A delivery robot needs a removable back. It comes off whenever the battery is changed and goes on last in assembly. Datum: floor under the drive axle, z up, rear toward +y.

1. The opening between the neighbouring covers is 199 mm to each side at z = 0 and 189 mm near its top at z = 894, with upper corners of radius 46. Leave a 1 mm seam and run flush with the curved body, whose back is at y = 266.
2. A steel frame wall has its outer face at y = 238, with M4 threads at x ±165, z = 330, 560 and 790. Two M3 threads sit low down, near x ±104, z = 40.
3. Cables, a fan and a loudspeaker fill the space from y = 238 to 256. Fan and loudspeaker are 50 mm wide, centred at x -29 and 29, z = 775.
4. Four M18 ultrasonic sensors look out at x ±32, z = 150 and 400.
5. Air must pass low down and at the top.
6. 1,500 a year, indoors.

Because it closes the robot last, every screw must be driven from outside. The body is about 27 mm away from the frame there, so six wells, 11.5 mm wide at the floor, sink through the cover to the frame wall. Each M4 head bears on a 3 mm floor that sits directly on steel, and tightening can't bend the cover. Two M3 screws hold the hem.

So long a moulding needs room round its screws. Its shrinkage can stray by 0.1%, and ABS grows by 0.07 mm per metre and degree more than steel. Measured from the middle wells, that and 10 degrees of warmth shift the other four wells, 230 mm away, by 0.23 + 0.16 = 0.39 mm, and the hem's holes, 520 mm away, by 0.52 + 0.36 = 0.88 mm; plain holes of 4.5 and 3.4 mm would allow only 0.25 and 0.2 mm. Sideways all six wells, 165 mm from the middle, shift by 0.165 + 0.115 = 0.28 mm, which makes √(0.39² + 0.28²) = 0.48 mm in the upper and lower ones. So the round holes in all six wells are 5.2 mm wide, which allows 0.6 mm, and the wells' floors leave the heads room to shift too.

The holes at the hem are upright slots, 4 x 5.5 mm, which allow 0.5 mm sideways and 1.25 mm upright. Sideways the hem's holes, 104 mm from the middle, shift by 0.104 + 0.073 = 0.18 mm. Their screws stand square to the curved skin, about 4 degrees off the slots' direction, which takes up to 0.1 mm more each way in the 3 mm wall. That makes 0.28 mm sideways and 0.98 mm upright.

The cover is moulded in ABS with 3 mm walls, and 2.45 mm round the wells. The tool opens straight to the rear, so wells, sensor holes and air slots all form without side cores. The wells widen by 1 degree a side for release.

The sensors sit in 18.3 mm holes in the flat back. Slots 4 mm wide lie in three fields: four at z = 75, five in front of fan and loudspeaker, and four at z = 848. The lower edge ends at z = 31, clear of the floor.

The model, in build123d:

```python
"""Rear cover."""

import math
from functools import cache
from build123d import *

WALL = 3  # all large mouldings
CORNER_R = WALL / 2  # where their walls meet inside
DRAFT = 1
FAR = 320  # beyond the skin, in plan
SKY = 1040  # above it
HEM_Z = 28  # the lower edge of this cover lies 3 above it
BODY_ROWS = [
    (-190, 216, 210, 922, 12, 948, 0),
    (-125, 226, 220, 943, 13, 965, 0),
    (-70, 232, 226, 958, 15, 976, 2),
    (-20, 236, 230, 972, 17, 994, 14),
    (40, 239, 234, 976, 21, 987, 6),
    (100, 241, 234, 963, 27, 969, 0),
    (160, 242, 227, 941, 32, 950, 0),
    (215, 242, 205, 918, 34, 932, 0),
    (248, 229, 170, 902, 30, 917, 0),
    (262, 195, 125, 882, 24, 894, 0),
    (266, 150, 80, 850, 18, 860, 0),
]
BACK_Y = BODY_ROWS[-1][0]
BASE_ROWS = [(15, -242, 232), (55, -259, 238), (110, -267, 240), (165, -256, 238), (200, -243, 233), (215, -227, 226), (220.5, -203, 212), (222, -180, 197)]
BASE_PLAN = [(0, 1), (0.3, 0.995), (0.6, 0.95), (0.8, 0.85), (0.905, 0.66), (0.975, 0.38), (0.993, 0.17), (1.008, -0.1)]
BASE_END = 140  # y from which that plan is measured
BASE_RISE = 0.015  # the base's top climbs to the rear, for draft
REAR_X, REAR_TOP, REAR_R, REAR_LEAN = 188, 893, 45, 10
RIM_Z = 40
RIM_SPOTS = [(0, -250), (73, -247), (139, -226), (192, -165), (219, -100)]  # screws round the base's hem
SIDE_SPOT, REAR_SPOT = (231, 147), (106, BACK_Y)
VENTS = [(0, 848, 150, 4), (0, 775, 110, 5), (0, 75, 120, 4)]  # x, z, length, count
VENT_W, VENT_PITCH = 4, 9
SONARS = [(x, z) for z in (150, 400) for x in (-32, 32)]
SONAR_D = 18
REAR_HOLE_D, HEM_SLOT = 5.2, (5.5, 4)  # for M4 in the wells and M3 at the hem: room for shrinkage and warmth
SHEET = 2
FRAME_BACK = 236
REAR_BOSSES = [(x, z) for x in (-165, 165) for z in (330, 560, 790)]
REAR_WELL_D, REAR_WELL_R = 11.5, 1.2  # the rear cover's screw wells, in which the heads can shift, and the radius round their floors


def mirrored(points):
    """Points of the right side, then their images on the left."""
    return [*points, *((-p[0], *p[1:]) for p in points if p[0])]


def figure(points, radii=None, grow=0):
    """A flat figure with straight sides; radii: {corner's index: radius}."""
    with BuildSketch() as sketch:
        with BuildLine():
            Polyline(*points, close=True)
        make_face()
        for i, r in (radii or {}).items():
            fillet(sketch.vertices().sort_by_distance((*points[i], 0))[0], r)
        if grow:
            offset(amount=grow, kind=Kind.INTERSECTION)
    return sketch.face()


def panel(x0, x1, y0, y1, r=0):
    return figure([(x0, y0), (x1, y0), (x1, y1), (x0, y1)], dict.fromkeys(range(4), r) if r else None)


def lengthwise(face, y0, y1):
    """A front view (x, z), drawn out from y0 to y1."""
    return Solid.extrude(Plane.XZ.offset(-y0) * face, (0, y1 - y0, 0))


def rod(at, way, d, length, taper=0):
    """A cylinder from a point along a direction; with taper (degrees) it widens."""
    plane = Plane(at, z_dir=way)
    if taper:
        return Solid.make_cone(d / 2, d / 2 + length * math.tan(math.radians(taper)), length, plane)
    return Solid.make_cylinder(d / 2, length, plane)


def holes(plane, points, d, depth=None):
    """Holes square to the plane: right through, or so deep behind it."""
    with BuildSketch(plane) as sketch:
        with Locations(*points):
            Circle(d / 2)
    extrude(sketch.sketch, amount=-depth if depth else SKY, both=not depth, mode=Mode.SUBTRACT)


def rounded_off(room, edges, r=CORNER_R):
    """A moulding's room, with these corners between its walls rounded."""
    return room.solid().fillet(r, edges)


def depth_to(skin, at, way):
    """Where a ray from a point inside leaves the skin: (point, outward normal)."""
    way = Vector(way).normalized()
    return max(skin.find_intersection_points(Axis(at, way)), key=lambda hit: (hit[0] - Vector(at)).dot(way))


def faired(points, steps, slope=False):
    """Points (or slopes) along the fair curve that these control points span, from the first to the last."""
    p = [points[0] * 2 - points[1], *points, points[-1] * 2 - points[-2]]
    out = []
    for k in range((len(points) - 1) * steps + 1):
        i = min(k // steps, len(points) - 2)
        t, u = k / steps - i, 1 - (k / steps - i)
        if slope:
            w = (-3 * u * u, 9 * t * t - 12 * t, 12 * u - 9 * u * u, 3 * t * t)
        else:
            w = (u**3, 3 * t**3 - 6 * t * t + 4, 3 * u**3 - 6 * u * u + 4, t**3)
        out.append(sum((p[i + j] * (w[j] / 6) for j in range(4)), Vector()))
    return out


def both_sides(half):
    """A half section that starts on the middle plane, with its mirror image."""
    return [Vector(-x, y, z) for x, y, z in half[:0:-1]] + [Vector(p) for p in half]


def bow(points):
    """A spline through the points, closed by a straight line."""
    return Wire([Edge.make_spline(points, parameters=list(range(len(points)))), Edge.make_line(points[-1], points[0])])


def sculpted(halves, axis, inset=0, rise=0):
    """A solid lofted along the axis through U-shaped sections, its surface set in by inset."""
    net = [both_sides(half) for half in halves]
    columns = list(zip(*(faired(row, 2) for row in net)))
    slopes = list(zip(*(faired(row, 2, True) for row in net)))
    rows = zip(*(faired(c, 2) for c in columns))
    ways_across = zip(*(faired(c, 2) for c in slopes))
    ways_along = zip(*(faired(c, 2, True) for c in columns))
    axis, sections = Vector(axis), []
    for row, us, vs in zip(rows, ways_across, ways_along):
        normals = [u.cross(v).normalized() for u, v in zip(us, vs)]
        lift = sum(n.dot(axis) for n in normals) / len(normals)
        points = []
        for point, n in zip(row, normals):
            flat = n - axis * n.dot(axis)
            p = point - (axis * lift + flat * ((1 - lift * n.dot(axis)) / flat.dot(flat))) * inset
            points.append(p + Vector(0, 0, rise * p.Y))
        sections.append(bow(points))
    return Solid.make_loft(sections)


@cache
def hull(inset=0):
    halves = []
    for y, w, foot, shoulder, tuck, crown, crest in BODY_ROWS:
        top = [(0, crown), (0.25 * w, crown), (0.45 * w, crown), (0.58 * w, (3 * crown + shoulder) / 4 - 0.6 * crest), (0.82 * w - tuck * 0.6, shoulder)]
        side = [(w - tuck, shoulder - 20), (w - 4, shoulder - 62), (w - 2, shoulder - 150), (w, 600), (w, 400), (w, 240), (0.85 * w + 0.15 * foot, 120), (foot - 3, 10)]
        halves.append([(x, y, z) for x, z in top + side])
    return sculpted(halves, (0, 1, 0), inset)


@cache
def base_form(inset=0):
    halves = [[(w * a, BASE_END + (front - BASE_END) * b, z) for a, b in BASE_PLAN] for z, front, w in BASE_ROWS]
    return sculpted(halves, (0, 0, 1), inset, BASE_RISE)


def rear_opening(grow=0, flare=0):
    """flare: the slope by which its sides spread further, from the ends of the corners' arcs."""
    foot, top = REAR_X + REAR_LEAN + (REAR_TOP - REAR_R) * flare, REAR_X - REAR_R * flare
    return figure([(-foot, 0), (foot, 0), (top, REAR_TOP), (-top, REAR_TOP)], {2: REAR_R, 3: REAR_R}, grow)


@cache
def rim_seats():
    """The screws round the hem, from the front to the rear of the right side: (point on the skin, its normal)."""
    spots = [(base_form(), s) for s in RIM_SPOTS] + [(hull(), s) for s in (SIDE_SPOT, REAR_SPOT)]
    return [depth_to(skin, (0, 0, RIM_Z), (*spot, 0)) for skin, spot in spots]


REAR_SEAT_Y = FRAME_BACK + SHEET


def rear_wells(grow=0):
    """The screws of the rear cover stand in wells that reach to the frame."""
    wells = [rod((x, REAR_SEAT_Y + WALL - grow, z), (0, 1, 0), REAR_WELL_D + 1.6 * grow, 40, DRAFT) for x, z in REAR_BOSSES]
    return [well.fillet(REAR_WELL_R + 0.8 * grow, well.faces().sort_by(Axis.Y)[0].edges()) for well in wells]


def rear_room():
    """Inside the rear cover: rounded along the rim of its flat back, and at the wells' roots."""
    room = hull(WALL)
    room = rounded_off(room, [room.faces().sort_by(Axis.Y)[-1].edges().sort_by(SortBy.LENGTH)[-1]]).cut(*rear_wells(WALL))
    cones = room.faces().filter_by(GeomType.CONE)
    return rounded_off(room, [edge for edge in cones.edges() if edge.bounding_box().min.Y > REAR_SEAT_Y + 2 * WALL])


@cache
def make_rear_cover():
    front_view = Plane.XZ.offset(-FAR)
    with BuildPart() as cover:
        add(hull())
        add(lengthwise(rear_opening() & panel(-FAR, FAR, HEM_Z + 3, SKY), 150, FAR), mode=Mode.INTERSECT)
        add(rear_room(), mode=Mode.SUBTRACT)
        add(rear_wells(), mode=Mode.SUBTRACT)
        holes(front_view, REAR_BOSSES, REAR_HOLE_D)
        holes(front_view, SONARS, SONAR_D + 0.3)
        seat, normal = rim_seats()[-1]
        with BuildSketch(front_view):
            with Locations(*mirrored([tuple(seat - normal * WALL / 2)[::2]])):
                SlotOverall(*HEM_SLOT, rotation=90)
            for x, z, length, count in VENTS:
                with Locations((x, z)), GridLocations(0, VENT_PITCH, 1, count):
                    SlotOverall(length, VENT_W)
        extrude(amount=100, mode=Mode.SUBTRACT)
    return cover.part


result = make_rear_cover()
```
